We need the housing of a panel ammeter, 50,000 a year. Datum: centre of the panel's front face; x right, y up.

- Cut-out 68 mm square, +0.7/0; the case bears on the panel's front. A 72 mm bezel snaps on, with a 69.7 mm square pocket.
- Glass 66 × 66 × 2, back face 2.2 in front.
- Dial 63.4 square, rear face 3.7 behind.
- Mask 63.6 square, between dial and glass, with a gate mark at the middle of its lower edge.
- Movement: rear mounting face 20 behind, 2.2 mm screws from behind at (24.3, 5.4) and (-5.4, -24.3). Its coil, 27.6 across at (15.5, -15.5), ends 43.5 behind.
- Scale plate, 58 wide, enters from the top between 2.0 and 4.9 behind; a soft cover closes the way.
- Two live M8 terminals at (±9, 12), each with an internal 11 AF hexagon 3 high; 50 N pull. A snap-on cover, 41 × 18, goes over them.
- M4 clamp screws at (27, 27) and (-27, -27) pull rearward with 400 N each.

Ambient reaches 55 °C.

Live terminals and a warm coil call for a flame-retardant insulator, and the many seats for a moulding: PC-ABS V0 with 1.5 mm walls. The body is 67 mm square at the panel and 46 mm deep, with 1.5 degrees of draft. A 71.6 mm flange bears on the panel.

For the clamp screws I mould 5.6 mm holes for heat-set M4 inserts, in bosses that run out into two walls and so spread the 400 N. The scale slot is 59 × 3.8 mm. The upper clamp's pull runs past its end, so its corners have a 1.2 mm radius; they remain the most strained spot.

Hexagonal pockets on a 2.5 mm floor take the terminals' torque and pull. Two hollow pillars carry the movement and let its screws in from behind. Four ledges support the dial. Barbs on the rim hold the bezel, and barbs on two lugs hold the terminal cover. Slides in the mould form the slot and the lugs' barbs.

The part in CadQuery (millimetres):

```python
"""Case."""

import math

import cadquery as cq

Z_CATCH = 2.7
Z_GLASS = 2.2
Z_DIAL = -2.5
Z_SLOT = -3.4
Z_FRAME = -20
BEZEL = 72
BEZEL_R = 2
PIVOT = 15.5
WALL, THIN, DRAFT, BODY_DRAFT, FIT, ROOT = 1.5, 1.2, 0.5, 1.5, 0.15, 0.3
GLASS = 66
GLASS_T = 2
DIAL_T = 1.2
BODY, DEPTH, RIM, RIM_H, LEDGE_PITCH = 67, 46, 69.4, Z_GLASS + GLASS_T, 36
BARB = 0.6
BARB_W = 8
BARB_L = 1.5
BARB_LAND = 0.4
EYE_W = 8.6
SLOT_L = 59
SLOT_W = 3.8
SLOT_R = 1.2
SEAT_W = 6
SEAT_Y = 32.9
TERMINAL_PITCH = 18
TERMINAL_Y = 12
TERMINAL_D = 8
TERMINAL_GRIP = 2.5
HEX_AF = 11
HEX_H = 3
COVER_L = 41
COVER_W = 18
COVER_CATCH = 10.5
LUG_T = 1.4
RELEASE = 1.2
LUG_X = COVER_L / 2 - THIN - FIT - LUG_T / 2
CLAMP_X = 27
INSERT_HOLE = 5.6
SCREW_ROOM = 13
PILLAR_X = 21
PILLAR_Y = 8.5
CLEAR = 2.4
MOVEMENT = cq.Location((PIVOT, -PIVOT, 0), (0, 0, 1), 45)
PILLARS = [MOVEMENT * cq.Location((s * PILLAR_X, PILLAR_Y, 0)) for s in (1, -1)]
TERMINALS = [cq.Location((s * TERMINAL_PITCH / 2, TERMINAL_Y, 0)) for s in (1, -1)]
CLAMPS = [cq.Location((0, 0, 0), (0, 0, 1), a) * cq.Location((CLAMP_X, CLAMP_X, 0)) for a in (0, 180)]
SEAT = (0, SEAT_Y, Z_SLOT)
BEHIND = ((0, 0, 0), (0, 1, 0), 180)  # half a turn about y


def rounded(width, height, corner):
    """A rectangle with rounded corners."""
    return cq.Sketch().rect(width, height).vertices().fillet(corner)


def placed(part, places):
    """A copy of the part at each place."""
    return cq.Workplane("XY").pushPoints(places).eachpoint(lambda place: part.val().moved(place))


def turned(*half_section):
    """A solid of revolution about z, from (radius, z) corners."""
    return cq.Workplane("XZ").polyline(half_section).close().revolve(360, (0, 0, 0), (0, 1, 0))


def case_outside(corner=3.4):
    """The body behind the flange."""
    return (
        cq.Workplane("XY")
        .placeSketch(rounded(BODY, BODY, corner))
        .extrude(DEPTH, taper=BODY_DRAFT)
        .faces(">Z")
        .edges()
        .fillet(corner - 1.9)
        .rotate(*BEHIND)
    )


def corner_boss():
    """The boss round an insert, which runs out into two walls of the case."""
    plan = cq.Sketch().rect(2 * INSERT_HOLE, 2 * INSERT_HOLE).vertices("<X and <Y").fillet(INSERT_HOLE)
    return cq.Workplane("XY").placeSketch(plan).extrude(SCREW_ROOM, taper=1)


def barb_ways():
    """The notches in the case's flange, one behind each of the bezel's barbs."""
    return cq.Workplane("XY").polarArray(BEZEL / 2, 0, 360, 4).rect(4, EYE_W).extrude(Z_CATCH, taper=4)


inside, floor = BODY - 2 * WALL + 0.1, WALL - DEPTH

# the flange bears on the panel
flange = cq.Workplane("XY").placeSketch(rounded(BEZEL - 0.4, BEZEL - 0.4, BEZEL_R)).extrude(THIN)
rim = cq.Workplane("XY").placeSketch(rounded(RIM, RIM, 1)).extrude(RIM_H)
# the glass lies on the mask, just clear of this step
glass_room = (
    cq.Workplane("XY", origin=(0, 0, Z_GLASS - FIT))
    .placeSketch(rounded(GLASS + 0.6, GLASS + 0.6, 0.5))
    .extrude(RIM_H)
)
case = case_outside().union(flange).cut(barb_ways()).union(rim).cut(glass_room)

room = (
    cq.Workplane("XY", origin=(0, 0, -Z_GLASS))
    .placeSketch(rounded(inside, inside, 2))
    .extrude(Z_GLASS + DEPTH - WALL, taper=BODY_DRAFT)
    .faces(">Z")
    .edges()
    .fillet(2 * ROOT)
    .rotate(*BEHIND)
    .cut(placed(corner_boss(), CLAMPS).translate((0, 0, floor)))
)
case = case.cut(room)

# room for the mask's gate mark
case = case.cut(cq.Workplane("XY", origin=(0, -inside / 2, Z_GLASS)).box(5, 0.8, 2 * Z_GLASS - 0.2))

# ledges under the dial
ledges = (
    cq.Workplane("XY", origin=(0, 0, floor))
    .rarray(inside - 1.6, LEDGE_PITCH, 2, 2)
    .rect(2.2, 1.6)
    .extrude(DEPTH - WALL + Z_DIAL - DIAL_T, taper=DRAFT)
)
case = case.union(ledges)

# hollow pillars: the movement is screwed on from behind
pillar = turned((0, -DEPTH), (4.7, -DEPTH), (4.2, Z_FRAME), (0, Z_FRAME))
hollow = turned(
    (0, -DEPTH),
    (3.2, -DEPTH),
    (2.7, Z_FRAME - WALL),
    (CLEAR / 2, Z_FRAME - WALL),
    (CLEAR / 2, Z_FRAME),
    (0, Z_FRAME),
)
case = case.union(placed(pillar, PILLARS)).cut(placed(hollow, PILLARS))

terminal_top = TERMINAL_GRIP + HEX_H - DEPTH
terminal = turned((0, -DEPTH), (HEX_AF / 2 + 2.5, -DEPTH), (HEX_AF / 2 + 2.4, terminal_top), (0, terminal_top))
terminal_hole = cq.Workplane("XY", origin=(0, 0, -DEPTH)).circle(TERMINAL_D / 2 + FIT).extrude(TERMINAL_GRIP)
insert_hole = turned(
    (0, -DEPTH),
    (INSERT_HOLE / 2, -DEPTH),
    (INSERT_HOLE / 2 - 0.12, SCREW_ROOM - DEPTH),
    (0, SCREW_ROOM - DEPTH),
)
case = (
    case.union(placed(terminal, TERMINALS))
    .cut(placed(terminal_hole, TERMINALS))
    .cut(placed(insert_hole, CLAMPS))
)

# each terminal's hexagon sits in a pocket, and takes the torque of its screw
pocket_af = HEX_AF + 0.2
pocket_top_af = pocket_af + 2 * HEX_H * math.tan(math.radians(DRAFT))
pocket = (
    cq.Workplane("XY", origin=(0, 0, TERMINAL_GRIP - DEPTH))
    .polygon(6, pocket_af / math.cos(math.pi / 6))
    .workplane(offset=HEX_H)
    .polygon(6, pocket_top_af / math.cos(math.pi / 6))
    .loft(ruled=True)
    .rotate((0, 0, 0), (0, 0, 1), 90)
)
case = (
    case.cut(placed(pocket, TERMINALS))
    .edges()
    .filter(lambda e: e.geomType() == "LINE" and abs(e.Center().z - terminal_top) < 0.01)
    .chamfer(0.5)
)

floor_faces = case.faces("|Z").filter(lambda f: abs(f.Center().z - floor) < 0.01).vals()
roots = [edge for face in floor_faces for wire in face.innerWires() for edge in wire.Edges()]
case = case.newObject(roots).fillet(2 * ROOT)

# scale slot, well rounded: the upper clamp's pull runs past its end
slot = cq.Workplane("XZ", origin=SEAT).placeSketch(rounded(SLOT_L, SLOT_W, SLOT_R)).extrude(WALL, both=True)
# the seat of its cover is open at both corners
seat = cq.Workplane("XY", origin=SEAT).box(BODY, WALL, SEAT_W, centered=(True, False, True))
case = case.cut(slot).cut(seat)

# lugs for the terminal cover
lug = (
    cq.Workplane("XY", origin=(0, 0, DEPTH))
    .placeSketch(rounded(LUG_T, COVER_W - 2 * (THIN + FIT), 0.4))
    .extrude(COVER_CATCH + BARB_L, taper=DRAFT)
    .rotate(*BEHIND)
)
case = case.union(placed(lug, [cq.Location((s * LUG_X, TERMINAL_Y, 0)) for s in (1, -1)]))

# the bezel's are square; the cover's slope both ways, and let go at a pull
barbs = [(plane, 0, RIM / 2, Z_CATCH, 1, 0) for plane in ("XZ", "YZ")]
barbs.append(("XZ", TERMINAL_Y, LUG_X + LUG_T / 2, -DEPTH - COVER_CATCH, -1, RELEASE))
for plane, y, x, z, way, slope in barbs:
    for side in (1, -1):
        barb = (
            cq.Workplane(plane, origin=(0, y, 0))
            .polyline(
                [
                    (side * (x - 0.2), z + slope),
                    (side * (x + BARB), z),
                    (side * (x + BARB), z + way * BARB_LAND),
                    (side * (x - 0.2), z + way * BARB_L),
                ]
            )
            .close()
            .extrude(BARB_W / 2, both=True)
        )
        case = case.union(barb)

result = case
```
